A proximity switch has to tell whether the lifting head of a glazing robot is pinned straight ahead. We need its holder, 150 a year.

The lock pin is 19.7 mm in diameter and drops upright through two steel plates 100 mm apart. The switch looks at it from the side, in the space between them. Its 20 mm hole in the lower plate is the datum. The holder may stand on that plate, clear of the hole's edge.

The switch has an M12 x 1 body 40 mm long, a sensing range of 4 mm, and one lock nut, 17 mm across flats, behind the holder. Its nose may stand 7 mm forward of the nut. There is no load except knocks and the pull of a thin cable, but the setting must survive years of site work.

A small upright plate does it: 26 x 36 mm, laser-cut from 4.8 mm S355 and welded to the lower plate on its short edge. A bent bracket with screws could shift and spoil the setting.

The switch screws into an M12 x 1 thread in the tab's middle. At this thickness nearly five turns engage, and the single nut locks them from behind. The hole's centre is 18 mm up, so the nut's corners stay 8 mm above the plate and clear the weld.

I stand the front face 14.5 mm from the pin's axis. The nose then comes 2.2 mm through, which leaves about 2.4 mm to the pin, inside the 3.2 mm that a 4 mm switch assures. The pin's hole stays 4.5 mm clear of the tab. The switch must be a flush-mounting type with the 4 mm range: many M12 switches of 4 mm are not, and with steel only 2.2 mm behind its face such a one could see the tab and report a pin that isn't there.

The model, in CadQuery:

```python
"""Switch tab, drawn lying on its front face. The origin is the thread's middle on that face, 14.5 mm from the pin's axis and 18 mm above the lower plate; z points away from the pin and y up."""

import cadquery as cq

T5 = 4.76
SWITCH_D = 12
SWITCH_TAB = (26, 36)


def switch_plate(length, width, thickness):
    """A flat bar, tapped for a proximity switch."""
    return (
        cq.Workplane("XY")
        .rect(length, width)
        .circle(SWITCH_D / 2)
        .extrude(thickness)
    )


result = switch_plate(*SWITCH_TAB, T5)
```
